A floor-standing coating machine has a steel frame with 50 mm square corner posts. This piece runs from front post to rear post. It stiffens the frame, holds the edge of a side panel and, in four of its five places, supports a deck or floor plate. On one of these a roof post also stands, close to the end.

- The posts' facing sides are 900 mm apart.
- The side panel is 1.5 mm thick and lies flush with the posts' outer faces. M5 screws hold it at the middle of the span and 400 mm to each side, on one level line.
- The panel comes off for service, and the screws can only be reached from outside.
- Worst load: 600 N, spread evenly along the top.
- Indoor air with some solvent vapour.
- 600 pieces a year.

The piece joins steel posts and carries a modest load, so it is S235 box tube, sawn to 900 mm and welded in. A 40 × 40 × 3 section bends by 0.28 mm under 600 N, and the stress is 67,500 N mm / 4,860 mm³ = 14 MPa. Stiffness and a flat seat for the panel matter more than strength.

The screws are driven from outside into a closed tube, where no loose nut can be held. Three 7.1 mm holes in the outer wall therefore take flush M5 rivet nuts, at the middle and at 400 mm to each side. They lie on the centre line of that wall, where vertical bending hardly stresses it. A drilling jig gives every member the same pattern, so any panel fits. Paint goes on with the welded frame.

CAD program (FreeCAD, mm):

```python
"""Side member."""

import FreeCAD as App
import Part
from FreeCAD import Vector

UP = Vector(0, 0, 1)
RIGHT = Vector(1, 0, 0)
RIVET_HOLE = {4: 6.1, 5: 7.1}
DEPTH = 1000
POST = 50
MEMBER = 40
TUBE_WALL = 3
TUBE_R = 4
LONG_SPAN = DEPTH - 2 * POST
LONG_SCREWS = (-400, 0, 400)


def holes(shape, places, way, d, depth):
    """Holes into the face that looks along way."""
    return shape.cut([Part.makeCylinder(d / 2, depth, Vector(*p), -way) for p in places])


def rounded_bar(w, h, r, length):
    """A bar along y, centred on the origin, with its long edges rounded."""
    bar = Part.makeBox(w, length, h, Vector(-w / 2, -length / 2, -h / 2))
    long_edges = [e for e in bar.Edges if e.BoundBox.YLength > length / 2]
    return bar.makeFillet(r, long_edges)


def box_tube(w, h, length):
    outer = rounded_bar(w, h, TUBE_R, length)
    inner = rounded_bar(w - 2 * TUBE_WALL, h - 2 * TUBE_WALL, TUBE_R - TUBE_WALL, length)
    return outer.cut(inner)


length = LONG_SPAN
screws = LONG_SCREWS
roof = False

tube = box_tube(MEMBER, MEMBER, length)
tube = holes(tube, [(MEMBER / 2, y, 0) for y in screws], RIGHT, RIVET_HOLE[5], TUBE_WALL)
if roof:
    tube = holes(tube, [(0, y, MEMBER / 2) for y in screws], UP, RIVET_HOLE[5], TUBE_WALL)

result = tube
Part.show(result)
```
